Air round the live joint in a 15 kV elbow must carry no field. This part encloses that joint at line voltage and also locks the elbow to its bushing. Origin: the crossing of the bushing axis (X) and cable axis.

- Lug: 15.9 mm round, from 10 mm above the origin to 73 below.
- Cable insulation, 17.6 to 20.8 mm across, starts 89 to 90.5 mm below and must be overlapped.
- A 12.7 mm contact leaves along +X. Its 7.5 mm pilot reaches X −13.5 and narrows to 5.5.
- Bushing nose: socket bore 31.2 mm from X 25.5; locking groove centred at X 31.8. Release at 222 to 890 N.
- Earthed skin: inner face at X −23 behind, and about 25 mm radius round the nose. Keep at least 6 mm clear of it.
- 95 kV impulse.
- 100,000 a year.

Carbon-filled EPDM conducts and bonds to the insulation moulded round it. It is 80 Shore A, because the locking ring is part of it. The ring stands 2 mm proud of the nose bore, leaving 27.2 mm, and its round section lets it ride out of the groove. The release force has to be proved on a bushing.

The pocket is 0.4 mm smaller than the lug's head, so it grips the metal and takes its voltage. The sleeve touches the cable down to 99 mm, a lap of about 9. A pit to X −13.8 clears the pilot.

Walls are 2.5 mm on the sleeve and 2 mm on the cup. That keeps 7.2 mm to the skin, and lets the ring and pit, both undercuts, be blown off their cores. The cup's brim and the sleeve's end are rounded, since the field is strongest there.

CAD program (build123d, mm):

```python
"""Conductive insert. The cage at line voltage round the lug and the bushing's nose."""

from functools import cache
from build123d import *

RIM_R = 1
END_Y, LEAD_IN = -184, 1
BORE_R = 8  # seals with 10 to 30% of stretch on cable insulation of 17.6 to 20.8
CUFF_BORE = 66.7
MOUTH_X, MOUTH_R, MOUTH_ROUND = 113.5, 20.2, 3
TAPER_X, TAPER_R = 56, 17.1
FLOOR_X, NOSE_R = 25.5, 15.6
RING_X, RING_H, RING_W = 31.8, 2, 6  # locking ring
CUFF_X = 125.5
INSERT_WALL, CUP_WALL, INSERT_ROUND = 2.5, 2, 2  # thin, so that ring and pit strip off their cores
CUP_X, CUP_R, THROAT_R = 49, 16, 6.5
BRIM_X, BRIM_L, BRIM_ROUND, INSERT_BLEND = 50, 6, 1.2, 12
SLEEVE_Y, SLEEVE_R, BEAD_L, BEAD_R = -102.5, BORE_R + INSERT_WALL, 14, 11.5  # it laps onto the cable's insulation, past the bevel
PIT_X, PIT_R, DOME_R = -13.8, 3.2, 6  # room for the probe's pilot behind the lug
GRIP = 0.2  # the pocket squeezes the lug's head and so takes its voltage
LUG_D, LUG_TOP, LUG_CHAMFER = 5 / 8 * IN, 10, 2
PAD_Y = -11
WELD_Y = -22


def outline(*corners):
    """A face in XY through corners (x, y), or (x, y, radius) where they are rounded."""
    with BuildSketch() as sketch:
        with BuildLine():
            Polyline([corner[:2] for corner in corners], close=True)
        make_face()
        for x, y, radius in (corner for corner in corners if len(corner) == 3):
            fillet(sketch.vertices().sort_by_distance((x, y, 0))[0], radius)
    return sketch.sketch


@cache
def insert_form():
    """The outside of the insert: a sleeve round the lug and a cup round the bushing's nose.
    It is live, so each ends in a round nose that turns back under itself to meet the bore."""
    back, base, top = PIT_X - CUP_WALL, FLOOR_X - CUP_WALL, LUG_TOP + INSERT_WALL
    throat, brim = THROAT_R + INSERT_WALL, CUP_R + BRIM_ROUND
    with BuildPart() as form:
        revolve(outline((0, SLEEVE_Y + BEAD_R), (BEAD_R, SLEEVE_Y, INSERT_ROUND), (SLEEVE_R, SLEEVE_Y + BEAD_L, INSERT_BLEND),
                        (SLEEVE_R, top, 2 * INSERT_ROUND), (0, top)), Axis.Y)
        revolve(outline((back, 0), (BRIM_X - brim, 0), (BRIM_X, brim, BRIM_ROUND), (BRIM_X - BRIM_L, CUP_R + CUP_WALL, INSERT_BLEND),
                        (base, NOSE_R + CUP_WALL, 2 * INSERT_ROUND), (base, throat, INSERT_ROUND),
                        (-THROAT_R, throat, INSERT_BLEND), (back, PIT_R + RIM_R, DOME_R)), Axis.X)
    return form.part


@cache
def socket():
    """The room for probe and bushing: throat, nose, locking ring, taper and cuff."""
    with BuildPart() as room:
        with BuildSketch():
            add(outline((0, 0), (CUFF_X, 0), (CUFF_X, CUFF_BORE / 2 + LEAD_IN), (CUFF_X - 2 * LEAD_IN, CUFF_BORE / 2, MOUTH_ROUND),
                        (MOUTH_X, CUFF_BORE / 2, MOUTH_ROUND), (MOUTH_X, MOUTH_R, MOUTH_ROUND),
                        (TAPER_X, TAPER_R), (CUP_X, CUP_R), (RING_X + RING_W / 2, NOSE_R), (FLOOR_X, NOSE_R, INSERT_ROUND),
                        (FLOOR_X, THROAT_R, RIM_R), (0, THROAT_R)))
            bead = (RING_W**2 / 4 + RING_H**2) / (2 * RING_H)
            with Locations((RING_X, NOSE_R - RING_H + bead)):
                Circle(bead, mode=Mode.SUBTRACT)
        revolve(axis=Axis.X)
    return room.part


@cache
def cable_way():
    """The room for cable and lug, from the entrance to the pocket's end."""
    with BuildPart() as room:
        revolve(outline((0, END_Y), (BORE_R + LEAD_IN, END_Y), (BORE_R, END_Y + 2 * LEAD_IN), (BORE_R, WELD_Y),
                        (LUG_D / 2 - GRIP, PAD_Y), (LUG_D / 2 - GRIP, LUG_TOP, LUG_CHAMFER), (0, LUG_TOP)), Axis.Y)
    return room.part


def pit():
    """The room for the pilot in the pocket's back."""
    with BuildPart() as room:
        revolve(outline((PIT_X, 0), (-PIT_R, 0), (-PIT_R, THROAT_R), (PIT_X, PIT_R, RIM_R)), Axis.X)
    return room.part


with BuildPart() as insert:
    add(insert_form())
    for hollow in (socket(), cable_way(), pit()):
        add(hollow, mode=Mode.SUBTRACT)

result = insert.part
```
